A gripper needs a piece that stays on the robot's wrist while the gripper slips over it and is screwed on from the side. The wrist follows ISO 9409-1-50-4-M6: four M6 threads on a 50 mm circle, a 31.5 H7 recess and a 6 mm dowel on the same circle, midway between two threads. From the wrist's face, the gripper's neck has a 67 mm bore 14 mm deep, and four M4 screws come in radially at 10 mm height, 90° apart, in line with the dowel. A keyway for a 4 mm dowel lies at the same height, 73° anticlockwise from the wrist's dowel, seen from above. Inside the neck a cover hangs 5 mm above the wrist's face, with notches at the screws. The load is 1.5 kg held 167 mm up, plus a 1.3 kg gripper. Indoors; 300 a year.

There are 5 mm under the cover, and an M6 cap head alone is 6 mm high. So the disc is 4 mm thick with countersunk holes: the 90° sink is (13.4 − 6.6)/2 = 3.4 mm deep and just fits.

The side screws need metal at 10 mm height, so four posts rise to 14 mm in the cover's notches. They are 6.5 mm thick radially, which gives the M4 threads that length, or 5.5 mm where the wrist dowel's hole cuts into a post. One is 18 mm wide rather than 10, to hold the 4 mm dowel beside its screw; its inner face is flat and the screw stands off its middle, so the thread there is 6.2 mm long. With that single dowel the gripper goes on only one way round.

These threads are short and are used at every change, so I choose 7075. The blank is turned from bar with its 31.48 mm spigot, 3 mm long, and a 25 mm bore to save mass. The posts are then milled. The outside is 0.08 mm under the neck's bore.

CAD program (build123d, mm):

```python
"""Base flange. Bolted to the arm (ISO 9409-1-50-4-M6), its spigot in the wrist's recess; the neck slips over it and is screwed to its four posts."""

import math
from build123d import *

UP = (Align.CENTER, Align.CENTER, Align.MIN)
DOWN = (Align.CENTER, Align.CENTER, Align.MAX)
OUT = (Align.MIN, Align.CENTER)
LEAD_IN = 0.3  # on the spigot's end and the posts' outer top edges
CLEAR = {2.5: 2.9, 3: 3.4, 4: 4.5, 6: 6.6}  # clearance holes
SINK = 2.24  # ISO 10642 head over thread diameter
OVAL_Z = 10
BASE_BORE, BASE_H = 67, 14
DOWEL_FIT = 0.02
SPIGOT_PLAY = 0.04
BASE_T, ARM_PCD, ARM_DOWEL = 4, 50, 6
ARM_PILOT, ARM_PILOT_H, ARM_PILOT_BORE = 31.5 - 0.02, 3, 25  # h7, for the wrist's 31.5 H7 recess
BASE_POST_W, BASE_POST_R = 10, 27
BASE_KEY_POST, BASE_KEY_POST_W, BASE_KEY_ASIDE = 90, 18, 17  # one post is wider, for a dowel so many degrees from its screw
BASE_KEY_D = 4


def polar(r, azimuth, z=0):
    return (r * math.cos(math.radians(azimuth)), r * math.sin(math.radians(azimuth)), z)


def radial(azimuth, r, z):
    """A plane on the body's side: its normal points outward and its y up."""
    return Plane(polar(r, azimuth, z), x_dir=polar(1, azimuth + 90), z_dir=polar(1, azimuth))


def rims(part, d, *levels):
    """The circular edges of that diameter about Z, at those heights."""
    return [e for e in part.edges().filter_by(GeomType.CIRCLE) if abs(e.radius - d / 2) < 1e-4 and any(abs(e.center().Z - z) < 1e-4 for z in levels)]


POSTS = [(azimuth - BASE_KEY_ASIDE / 2, BASE_KEY_POST_W) if azimuth == BASE_KEY_POST else (azimuth, BASE_POST_W) for azimuth in (0, 90, 180, 270)]  # azimuth, width


def base_posts():
    with BuildSketch() as posts:
        for azimuth, width in POSTS:
            with PolarLocations(BASE_POST_R, 1, azimuth):
                Rectangle(BASE_BORE, width, align=OUT)
        Circle(BASE_BORE / 2 - SPIGOT_PLAY, mode=Mode.INTERSECT)
    return posts.sketch


with BuildPart() as base:
    Cylinder(BASE_BORE / 2 - SPIGOT_PLAY, BASE_T, align=UP)
    Cylinder(ARM_PILOT / 2, ARM_PILOT_H, align=DOWN)
    extrude(base_posts(), amount=BASE_H)
    Hole(ARM_PILOT_BORE / 2)
    chamfer(rims(base, ARM_PILOT, -ARM_PILOT_H) + rims(base, BASE_BORE - 2 * SPIGOT_PLAY, BASE_H), LEAD_IN)
    with Locations((0, 0, BASE_T)):
        with PolarLocations(ARM_PCD / 2, 4, 45):
            CounterSinkHole(CLEAR[6] / 2, 6 * SINK / 2, counter_sink_angle=90)
    with Locations((ARM_PCD / 2, 0)):
        Hole(ARM_DOWEL / 2)
    with Locations(*[radial(azimuth, 0, OVAL_Z) for azimuth in (0, 90, 180, 270)]):
        Cylinder(4 / 2, BASE_BORE, align=UP, mode=Mode.SUBTRACT)
    with Locations(radial(BASE_KEY_POST - BASE_KEY_ASIDE, 0, OVAL_Z)):
        Cylinder((BASE_KEY_D - DOWEL_FIT) / 2, BASE_BORE, align=UP, mode=Mode.SUBTRACT)

result = base.part
```
